- Clips the front rim of a cloth chip bag to its frame, so that the bag can be taken off for washing without tools.
- Datum: the axis of the frame's front rod, which is steel, 10 mm in diameter and horizontal.
- Cloth: 1 mm thick, turned over the rod; it wraps 270 degrees and hangs down from the rod's inner side.
- Room: a window in the plate above and around the rod, 166 mm long and reaching 8.4 mm from the axis. There are two such windows, with one strip in each.
- Load: about 20 N per strip, its share by length of a 150 N bag hanging on 1,260 mm of clipped rim.
- Wet chips, sun and frost.
- 6,000 a year.

A C-shaped profile that snaps over rod and cloth needs no screws or tools. It is extruded in PVC, which springs open and stands wet, and is cut to 164 mm, leaving 1 mm at each end of the window.

Rod and cloth together have a radius of 6 mm. The bore's radius is 5.8 mm, so the strip stays sprung and pinches the cloth by 0.2 mm. With one even wall of 1.6 mm its outside radius is 7.4 mm, 1 mm clear of the plate.

The profile covers 285 degrees. The 75 degree gap faces down and inward, where the cloth leaves the rod. Its mouth is about 7 mm wide against 12 mm of wrapped rod, so the bag's weight cannot simply pull it off. The force needed to snap it on is to be tried by hand.

The part in CadQuery (millimetres):

```python
"""Front strip."""

import cadquery as cq

ROD_D = 10
CLOTH = 1
STRIP_T = 1.6
STRIP_ARC = 285
REAR_STRIP = 352
STRIP_GAP = 24
STRIP_BITE = 0.2
STRIP_R = ROD_D / 2 + CLOTH - STRIP_BITE + STRIP_T
FRONT_STRIP = (REAR_STRIP - STRIP_GAP) / 2


def round_rod(inner, thickness, arc, length):
    return (
        cq.Workplane("XY")
        .moveTo(0, inner + thickness / 2)
        .rect(length, thickness)
        .revolve(arc, (0, 0, 0), (1, 0, 0))
    )


length = FRONT_STRIP

result = round_rod(STRIP_R - STRIP_T, STRIP_T, STRIP_ARC, length)
```
